Control air for a chemical pump has to cross from one end block to the other through the liquid-carrying body between them.

- Body: 106 mm wide, with a straight 6.2 mm hole.
- End blocks: each has a socket in line with the hole, 6.2 mm across and 8 mm deep from the joint. A 4 mm air passage continues from its floor.
- Sealing: an O-ring, 5.8 x 1.9 mm, sits in the first 2.5 mm of each socket, in a gland of 9.1 mm. The rings are slid onto the tube first, up to the body. The end blocks are then pushed on axially over them, and each gland has a 1 mm lead-in for this, 9.8 mm wide at its mouth.
- The blocks must close fully onto the body.
- Air at 4.1 bar; the body may reach 100 °C and is surrounded by acid fumes.
- Build rate: 500 pumps a year, one in each.

Stock PFA tube of 6 x 4 mm fits the 6.2 mm holes, matches the air passages and withstands heat and fumes. At 4.1 bar its 1 mm wall carries 0.41 x 4 / (2 x 1) = 0.8 MPa.

Between the two socket floors there is 106 + 2 x 8 = 122 mm. The tube is 121.5 mm long, so it cannot hold the end blocks off the body.

The O-rings measure 5.8 mm inside, less than the tube, and a square end would cut them as they are slid on. Both ends are therefore tapered at 20 degrees over 1.5 mm, down to 4.9 mm, and rounded at 1 mm radius into the full diameter. The rings then sit well behind the taper, on the plain tube. The tube is cut, then faced and tapered in a collet.

The model, in build123d:

```python
"""Signal tube."""

from collections import namedtuple
from math import radians, tan
from build123d import *

BODY_W = 106
LEAD_ANGLE = 20
LEAD_L = 1.5
LEAD_R = 1
LEAD_TAPER = 2 * tan(radians(LEAD_ANGLE))  # on the diameter
Transfer = namedtuple("Transfer", "y z d bore")
SIGNAL = Transfer(-38, -78, 6, 4)
TUBE_IN = 8
TRANSFER_L = BODY_W + 2 * TUBE_IN - 0.5


def turned(*corners):
    """A round piece about Z from the corners (diameter, z) or (diameter, z, fillet) of its section."""
    with BuildPart() as piece:
        with BuildSketch(Plane.XZ) as half:
            Polygon(*[(c[0] / 2, c[1]) for c in corners], align=None)
            for d, z, r in (c for c in corners if len(c) == 3):
                fillet(half.vertices().sort_by_distance((d / 2, z, 0))[0], r)
        revolve(axis=Axis.Z)
    return piece.part


t = SIGNAL

tip = t.d - LEAD_TAPER * LEAD_L

result = turned((t.bore, 0), (tip, 0), (t.d, LEAD_L, LEAD_R), (t.d, TRANSFER_L - LEAD_L, LEAD_R), (tip, TRANSFER_L), (t.bore, TRANSFER_L))
```
